The handle of a Type 2 car-charging connector is divided lengthwise on its middle plane; design the half that is underneath when it lies on its side, which must hold nose and cable together against 100 N of push or pull, in rain (IP54) and from -25 to +40 C, 30,000 a year. Measured from the centre of the mouth, back along its axis and down toward the fingers, the nose's flange ends at 39 mm and its retaining plate begins at 43.3 mm, with a 46 mm collar and a 2 mm O-ring between them, while a boot with a 23.4 mm neck sits 196 mm back and 49 mm down, tilted 24 degrees downward, round a 14 mm cable. The other half has a tongue 1.1 mm wide that reaches 1.3 mm past the joint onto silicone strips 1.5 mm high, and the cap's tether ends in a 5.6 mm eye. A label, 29 mm long and 25 mm wide, lies across the joint on the handle's back, centred 58 mm back.

No core could be drawn out of a one-piece handle that bends 24 degrees and follows finger grooves. Split on the middle plane, each half is a plain injection moulding, here in flame-retardant PC-ABS.

The wall is 2.7 mm, but swells to 4 mm at the joint to hold a groove 1.5 mm wide and 2.5 mm deep between two lips. The tongue leaves 1.2 mm for the 1.5 mm strip, a squeeze of 20%.

A 3.9 mm front wall stands between the nose's flange and its plate, so thrust goes straight into the shell. At 91 mm back, a cradle and two screw bosses take a steel saddle that flattens the jacket from 14 to 11.9 mm. A pull on the cable then ends here and not in the crimps.

Six wells let screws enter from this side only. They run to 4 mm from the joint, so 13 mm screws reach the other half. A 7.9 mm rubber plug, pressed into each well over the screw's head, keeps the rain out; without the plugs the handle would miss IP54. Half a button, with an 8 mm head, holds the tether.

CAD program (CadQuery, mm):

```python
"""Lower shell. Origin at the centre of the mouth: back is -x, down toward the fingers is +y, and the joint is z = 0.
The half is drawn above the joint and mirrored below it at the end."""

import cadquery as cq
from math import copysign, cos, exp, log1p, pi, radians, sin, tan

DRAFT = 0.6
CABLE_D = 14
SQUEEZE = 0.15
TAP_D, TAP_CLEAR, BOSS_D = 2.5, 3.2, 6.5  # for 2.9 tapping screws
WELL_D = 7
SADDLE = (3.6, -45, 2.4, 45, 8.5)
SADDLE_T = 1.9
SADDLE_W = 10
SADDLE_HOLES = 13
SADDLE_RISE = 3 * SADDLE_T * (1 - cos(radians(SADDLE[3]))) + SADDLE[2] * sin(radians(SADDLE[3]))
FLANGE_Z = (-35, -39)
COLLAR_D = 46
SEAL_CORD = 2
HANDLE = [(-39, -27, 0, 61.5, 34.5, 7), (-50, -27, 0, 62.5, 34.5, 7), (-62, -27, 0, 63.5, 34.5, 7), (-73, -27, 0, 64.5, 33.5, 7),
          (-83, -25, 0, 62.5, 30, 6), (-92, -22.5, 1, 55, 25, 4), (-101, -19.5, 3, 45.5, 21, 3), (-111, -16, 6, 44, 19.5, 2),
          (-120, -12.5, 9, 40, 18.5, 2), (-129, -8.5, 12, 34.5, 18.5, 2), (-139, -4.5, 15, 36.5, 18.5, 2), (-149, -0.5, 18, 31.5, 18.5, 2),
          (-159, 4, 21, 36, 19, 2), (-169, 8.5, 23, 34, 19.5, 2), (-179, 13.5, 24, 35.5, 20.5, 2), (-189, 19.5, 24, 39.5, 21.5, 2),
          (-197, 26.5, 24, 40, 21, 2), (-203, 33.5, 24, 35.5, 18.5, 1)]
SHELL_WALL, FRONT_WALL, REAR_WALL, BOOT_FROM_BACK = 2.7, 4, 4, 17
SHELL_TIES = {(-66, -15): -90, (-66, 26): 90, (-111, 17.5): 95, (-156, 11.2): -110, (-185.5, 26.8): -125, (-179.3, 52.2): 45}  # screw: toward its wall
SHELL_SCREWS, SHELL_SEAT = list(SHELL_TIES), 4
RIM = 4
SHELL_GROOVE = (1.3, 2.8, 2.5)
HANDLE_CLAMP, BUTTON_AT, BUTTON = (-91, 2), (-52.6, 38.9), (4, 8, 1.8)  # button: neck, head, its height
LABEL, LABEL_X, LABEL_Y = (29, 25, 2), -58, -26.7
BOOT_NECK = 23

# the handle's ends, facing outward
TAIL_X, TAIL_Y, TAIL_LEAN = HANDLE[-1][0], HANDLE[-1][1], radians(HANDLE[-1][2])
FRONT = cq.Plane((FLANGE_Z[1], 0, 0), (0, 1, 0), (1, 0, 0))
REAR = cq.Plane(
    (TAIL_X + BOOT_FROM_BACK * sin(TAIL_LEAN), TAIL_Y + BOOT_FROM_BACK * cos(TAIL_LEAN), 0),
    (sin(TAIL_LEAN), cos(TAIL_LEAN), 0),
    (-cos(TAIL_LEAN), sin(TAIL_LEAN), 0),
)
PARTING = cq.Plane((0, 0, 0), (1, 0, 0), (0, 0, -1))


def rise(outline, z0, z1, at=((0, 0),), draft=DRAFT):
    """Drafted bosses, ribs or cored holes that narrow from z0 toward z1. outline: a diameter, or (x size, y size)."""
    way = 1 if z1 > z0 else -1
    plane = cq.Plane((0, 0, z0), (1, 0, 0), (0, 0, way))
    spots = cq.Workplane(plane).pushPoints([(x, way * y) for x, y in at])
    drawn = spots.rect(*outline) if isinstance(outline, tuple) else spots.circle(outline / 2)
    return drawn.extrude(abs(z1 - z0), taper=draft)


def beyond(end, depth, draft=0):
    """All that lies outside an end plane moved in by depth, to trim a body there."""
    plane = cq.Plane(end.origin - end.zDir * depth, end.xDir, end.zDir + cq.Vector(0, 0, tan(radians(draft))))
    return cq.Workplane(plane).rect(600, 600).extrude(100)


def clamp_top(d):
    """Height of a saddle's seats above the axis of the cable that it grips."""
    return d / 2 * (1 - SQUEEZE) - SADDLE_RISE


def clamp_bed(d, floor):
    """Two gusseted screw bosses and a cradle rib for a cable along y, its axis on z = 0"""
    bosses = [(-SADDLE_HOLES, 0), (SADDLE_HOLES, 0)]
    cable = cq.Workplane("XZ", origin=(0, 0, d / 2 * SQUEEZE)).circle(d / 2).extrude(SADDLE_W / 2, both=True)
    return (
        rise(BOSS_D, floor, clamp_top(d), bosses)
        .union(rise((2 * SADDLE_HOLES, 2), floor, -d / 5))
        .union(rise((1.8, 13), floor, -3, bosses))
        .cut(cable)
        .cut(rise(TAP_D, clamp_top(d), floor, bosses))
    )


def handle_section(x, y, lean, height, half, flat, inset):
    """Half an oval from the back to the belly, blended into a flat on the back. It reaches a little below the parting."""
    lean = radians(lean)
    plane = cq.Plane((x, y, 0), (sin(lean), cos(lean), 0), (cos(lean), -sin(lean), 0))
    points, below = [], 0.5 + inset / 4
    for turn in (k * pi / 20 for k in range(21)):
        reach = (half if turn < pi / 2 else height + flat - half) - inset
        across, up = half - inset - flat - reach * cos(turn), (half - inset + below) * sin(turn)
        points.append(plane.toWorldCoords((inset + 1.2 * log1p(exp(across / 1.2)) + up * cos(turn) * tan(radians(1.2)), up - below)))
    oval = cq.Edge.makeSpline(points, parameters=[float(k) for k in range(21)])
    return cq.Wire.assembleEdges([oval, cq.Edge.makeLine(points[-1], points[0])])


def handle_rows():
    """A row between each two keeps the loft fair."""
    extend = lambda a, b: [2 * u - v for u, v in zip(a, b)]
    given, rows = [extend(*HANDLE[:2]), *HANDLE, extend(*HANDLE[:-3:-1])], [HANDLE[0]]
    for four in zip(given, given[1:], given[2:], given[3:]):
        rows += [[(9 * (b + c) - a - d) / 16 for a, b, c, d in zip(*four)], four[2]]
    return rows


def hull(inset=0.0):
    """The handle's outside, or a body inset from it."""
    return cq.Solid.makeLoft([handle_section(*row, inset) for row in handle_rows()])


def hollow():
    """The handle's inside. Toward the seam the wall swells to a rim, which keeps its width where back or belly slope"""
    rows, sections = handle_rows(), []
    across = lambda row: cq.Vector(sin(radians(row[2])), cos(radians(row[2])), 0)
    edge = lambda row, side: cq.Vector(row[0], row[1], 0) + across(row) * (row[3] * side)
    for before, row, after in zip(rows[:1] + rows, rows, rows[1:] + rows[-1:]):
        back, belly = (RIM / (edge(after, side) - edge(before, side)).normalized().cross(across(row)).Length - SHELL_WALL for side in (0, 1))
        start = edge(row, 0) + across(row) * back
        sections.append(handle_section(start.x, start.y, row[2], row[3] - back - belly, *row[4:], SHELL_WALL))
    return cq.Solid.makeLoft(sections)


def seam_outline(inset, steps):
    """The handle's outline on its parting, moved in: points along the back, then along the belly."""
    parting = cq.Workplane(obj=hull().intersect(cq.Face.makePlane(600, 600)))
    sides = sorted(parting.edges("%BSPLINE").vals(), key=lambda e: e.Center().y)
    outline = []
    for side, way in zip(sides, (1, -1)):
        heading = way * (side.positionAt(1).x - side.positionAt(0).x)
        move = copysign(inset, heading)
        points = []
        for t in steps:
            point, tangent = side.positionAt(t), side.tangentAt(t)
            points.append((point.x - move * tangent.y, point.y + move * tangent.x))
        outline.append(points if heading > 0 else points[::-1])
    return outline


def openings():
    """The seats of the nose's O-ring and collar, and of the boot's neck"""
    seal, collar = COLLAR_D / 2 + 0.8 * SEAL_CORD, COLLAR_D / 2 + 0.15
    nose = (
        cq.Workplane("XY", origin=(FLANGE_Z[1], 0, 0))
        .polyline([(1, 0), (1, seal), (-2.8, seal), (-2.8, collar), (-7, collar), (-7, 0)])
        .close()
        .revolve(360, (0, 0, 0), (1, 0, 0))
    )
    inward = cq.Plane(REAR.origin + REAR.zDir, REAR.xDir, REAR.zDir * -1)
    neck = cq.Workplane(inward).circle(BOOT_NECK / 2).extrude(REAR_WALL + 2)
    return nose.union(neck)


def seam_band(outer, inner, height):
    """Two strips, along the back and the belly, that end on the nose's O-ring and on the boot"""
    bodies, steps = [], [k / 80 for k in range(81)]
    for d in (outer, inner):
        back, belly = seam_outline(d, steps)
        body = (
            cq.Workplane("XY")
            .spline(back, parameters=steps)
            .lineTo(*belly[0])
            .spline(belly, parameters=steps)
            .close()
            .extrude(height)
        )
        bodies.append(body.cut(beyond(FRONT, d)).cut(beyond(REAR, d)))
    big, small = bodies
    return big.cut(small).cut(openings())


def shell():  # the hollow handle has a seam on its middle plane
    """What both halves of the handle have, above z = 0."""
    room = cq.Workplane(obj=hollow()).cut(beyond(FRONT, FRONT_WALL, DRAFT)).cut(beyond(REAR, REAR_WALL, DRAFT))
    seat, (neck, head, high) = LABEL[1] / 2 + 0.3, BUTTON
    # the button for the cap's tether
    button = (
        cq.Workplane("XY", origin=(*BUTTON_AT, 0))
        .polyline([(0, -4.5), (neck / 2, -4.5), (neck / 2, 0), (head / 2, 0.1), (head / 2, 0.7), (neck / 2, high - 0.1), (0, high)])
        .close()
        .revolve(360, (0, 0, 0), (0, 1, 0))
    )
    return (
        cq.Workplane(obj=hull())
        .union(button)
        .cut(beyond(PARTING, 0))
        .cut(beyond(FRONT, 0.12, DRAFT))
        .cut(beyond(REAR, 0.02, DRAFT))
        .cut(room)
        .cut(openings())
        .cut(rise((LABEL[0] + 0.8, 2), seat, 0, [(LABEL_X, LABEL_Y - 1 + seat * tan(radians(DRAFT)))]))
    )


bosses = rise(WELL_D + 3, 36, 0, SHELL_SCREWS)
for at, turn in SHELL_TIES.items():
    tie = rise((10, 2.1), 36, 0, [(7, 0)])
    bosses = bosses.union(tie.rotate((0, 0, 0), (0, 0, 1), turn).translate((*at, 0)))
clamp = clamp_bed(CABLE_D, -27).mirror("XY").rotate((0, 0, 0), (0, 0, 1), 90).translate((*HANDLE_CLAMP, 0))
within = cq.Workplane(obj=hull(SHELL_WALL / 2)).union(
    cq.Workplane("XY", origin=(-230, -40, -5)).box(250, 120, 5, centered=False)
)
bosses = bosses.union(clamp).intersect(within)

lower = (
    shell()
    .union(bosses)
    .cut(seam_band(*SHELL_GROOVE))
    .cut(rise(WELL_D + 0.3, 36, SHELL_SEAT, SHELL_SCREWS))
    .cut(rise(BOSS_D + 0.1, 0, 1.5, SHELL_SCREWS))
    .cut(rise(TAP_CLEAR, 0, SHELL_SEAT, SHELL_SCREWS, draft=0))
    .mirror("XY")
)

result = lower
```
